Datum: the front outer edge of an upright forklift mast rail, at the switch's mid height; mm.
- The part holds an inductive switch that senses a flag near the end of the mast's stroke.
- Seat: a pad that stands 6 proud of the rail's outer side, with two M5 threads 50 behind the rail's front, 13 above and below the datum.
- Switch: 90 g, 16 thick, 42 high. Its mounting back lies 20 ahead of the rail's front and faces forward. Two M4 threads in it are 18 inward of the rail's outer side, 15 above and below the datum.
- The flag passes 4 from the switch's inner edge, so the bracket must not shake or sag.
- The switch has to come off without the mast being touched. 300 a year.

Seat and switch face at right angles, one beside the rail and one ahead of it, so a single fold joins them. The bracket is 3 mm DC01, cut flat and folded once; at 300 a year that needs no tool of its own.

The long leg lies on the pad and carries the bend past the rail's front. The short leg's inner face stands 20 ahead of the rail, so the 16 thick switch sits between them with 4 to spare, sheltered by the steel in front of it. That leg runs 13 past the switch's screws.

Both legs are 48 high, 3 more than the switch at each end. With 90 g to carry, 3 mm sheet of that width is stiff enough to keep the 4 mm gap. The M5 holes are 5.5 and the M4 holes 4.5, which leaves a little room to set the switch.

The part in CadQuery (millimetres):

```python
"""Switch bracket. x runs forward, y up, and z outward from the pad's face; the brief's datum lies at (1547, 1821, -6). The flange reaches round the front of the rail."""

import cadquery as cq

CLEAR = {3: 3.4, 4: 4.5, 5: 5.5, 6: 6.6, 8: 9, 10: 11, 12: 13.5, 16: 17.5, 20: 22}
OUTER_Y = 340
LIMIT_PAD, LIMIT_X, LIMIT_Z, LIMIT_SCREWS = (48, 58, 6), (1486, 1570), 1821, [(1497, 1808), (1497, 1834)]
LIMIT_SWITCH_Y, LIMIT_SWITCH_HOLES = 322, [(0, -15), (0, 15)]

sheet, half = 3, 24

# pad, bend and flange in one section
bracket = (
    cq.Workplane("XZ", origin=(0, LIMIT_Z, 0))
    .moveTo(LIMIT_X[0], 0)
    .lineTo(LIMIT_X[1] - 2 * sheet, 0)
    .tangentArcPoint((sheet, -sheet))
    .line(0, -34)
    .line(sheet, 0)
    .line(0, 34)
    .tangentArcPoint((-2 * sheet, 2 * sheet))
    .lineTo(LIMIT_X[0], sheet)
    .close()
    .extrude(half, both=True)
    .edges("|Z and <X")
    .fillet(3)
    .edges("|X and <Z")
    .fillet(3)
)

# screw holes in the pad
bracket = (
    bracket.copyWorkplane(cq.Workplane("XY", origin=(0, 0, sheet)))
    .pushPoints(LIMIT_SCREWS)
    .hole(CLEAR[5], sheet)
)

# switch holes in the flange
bracket = (
    bracket.copyWorkplane(cq.Workplane("YZ", origin=(LIMIT_X[1], LIMIT_Z, -sheet)))
    .pushPoints([(-z, -(OUTER_Y + LIMIT_PAD[2] - sheet - LIMIT_SWITCH_Y)) for _, z in LIMIT_SWITCH_HOLES])
    .hole(CLEAR[4], sheet)
)

result = bracket
```
